Holds the forward obstacle radar of a drone on a cross rail of its landing gear. Datum: the rail's axis at mid-length, x forward, z up.

- Rail: 20 mm round tube, running across the aircraft. Its ends are free when the bracket is fitted.
- Radar: 90 mm wide, 74 mm high, 20 mm deep, 0.11 kg. The centre of its back is at x = 100, z = −77, and it looks forward and 11° up.
- Radar fixing: two M4 threads in its back, 8 mm deep, 22 mm either side of the centre.
- The aim must be adjustable about the rail, then stay put.
- Landing shock: 3 g.
- Rain, sun and dust. One per aircraft, 100 a year.

At 3 g the radar weighs only 3.2 N, so shape matters more than strength. Collar, arm and tilted pad are best made as one piece. At 100 a year I print it in PA12 powder, which needs no supports and no tool.

A slit collar, 24 mm wide with a 4 mm wall, slides on from the rail's end. One tapping screw draws its ears together across a 1.5 mm slit. Slackened, it lets the bracket turn for aiming.

From the collar a 10 mm thick post drops, centred 32 mm ahead of the rail. A beam 50 mm deep then runs forward to the radar. That depth resists nodding, and two windows, 24.5 by 20 mm, take out material.

The pad is 60 by 50 mm and 6 mm thick, tilted 11°. Two 4.5 mm holes take M4 by 12 screws, which enter the radar by 6 mm, short of the threads' end.

The model, in build123d:

```python
"""Front radar bracket."""

from build123d import *

ON_FLOOR = (Align.CENTER, Align.CENTER, Align.MIN)
CLEAR = {3: 3.4, 4: 4.5, 5: 5.5, 6: 6.6}  # ISO 273 clearance holes
TAPPING_PILOT = 2.3
TAPPING_CLEAR = 3.3
RADAR_TILT = 11
RADAR_Z = 458
RADAR_X = (264, 210)
RADAR_SCREW = 22
BRACKET_W, BRACKET_PAD, BRACKET_POST = 24, (6, 60, 50), 196
SKID_D = 20
KNEE_RAIL = (164, 535)


def facing(point, way):
    """A place whose z points that way."""
    return Location(Plane(point, z_dir=way))


def signs(count=2):
    return [(a, b) for a in (-1, 1) for b in (-1, 1)] if count == 2 else (-1, 1)


def bent(points, thick, radius):
    """The section of a bent sheet whose middle runs through the points."""
    with BuildSketch() as section:
        with BuildLine():
            FilletPolyline(*points, radius=radius + thick / 2)
        trace(line_width=thick)
    return section.sketch


PINCH_L, PINCH_T, PINCH_GAP = 12, 7.5, 1.5


def collar(d, width):
    """A slit collar about y, its ears up along z; a tapping screw from +x draws it shut."""
    with BuildPart() as clamp:
        with BuildSketch(Plane.XZ):
            Circle(d / 2 + 4)
            Rectangle(2 * PINCH_T + PINCH_GAP, d / 2 + PINCH_L, align=(Align.CENTER, Align.MIN))
            Circle(d / 2, mode=Mode.SUBTRACT)
            Rectangle(PINCH_GAP, d, align=(Align.CENTER, Align.MIN), mode=Mode.SUBTRACT)
            Rectangle(PINCH_GAP, d / 2 + PINCH_L, align=(Align.CENTER, Align.MIN), mode=Mode.SUBTRACT)
        extrude(amount=width / 2, both=True)
        for side, hole in ((1, TAPPING_CLEAR), (-1, TAPPING_PILOT)):
            with Locations(facing((0, 0, d / 2 + PINCH_L - 4), (side, 0, 0))):
                Cylinder(hole / 2, PINCH_L, align=ON_FLOOR, mode=Mode.SUBTRACT)
    return clamp.part


def radar_seat(x):
    """The back of a radar x out from the middle, about the knee rail; it looks along its own x."""
    return Pos(x - KNEE_RAIL[0], 0, RADAR_Z - KNEE_RAIL[1]) * Rot(0, -RADAR_TILT, 0)


BRACKET_COLLAR = Rot(0, 45, 0) * Rot(0, 0, 180)
x = RADAR_X[0]

post, out, z = BRACKET_POST - KNEE_RAIL[0], x - KNEE_RAIL[0] - BRACKET_PAD[0] / 2, RADAR_Z - KNEE_RAIL[1]
with BuildPart() as bracket:
    with BuildSketch(Plane.XZ):
        add(bent([(8.5, -8.5), (post, -post), (post, z - 20)], 10, 10))
        with Locations(((post + out) / 2, z - 4)):
            Rectangle(out - post, 34)
        if out - post > 40:
            with Locations(((post + out) / 2, z - 25)):
                Rectangle(out - post + 4, 24)
            with Locations(*[(post + (out - post) * k / 4 + (2 - k) * 0.8, z) for k in (1, 3)]):
                Rectangle((out - post) / 2 - 8, 20, mode=Mode.SUBTRACT)
    extrude(amount=BRACKET_W / 2, both=True)
    split(bisect_by=Plane(radar_seat(x).position, z_dir=Vector(1, 0, 0).rotate(Axis.Y, -RADAR_TILT)).offset(-1), keep=Keep.BOTTOM)
    with Locations(BRACKET_COLLAR):
        add(collar(SKID_D, BRACKET_W))
    with Locations(radar_seat(x)):
        Box(*BRACKET_PAD, align=(Align.MAX, Align.CENTER, Align.CENTER))
    with Locations(*[radar_seat(x) * facing((0, side * RADAR_SCREW, 0), (1, 0, 0)) for side in signs(1)]):
        Hole(CLEAR[4] / 2, BRACKET_PAD[0])

result = bracket.part
```
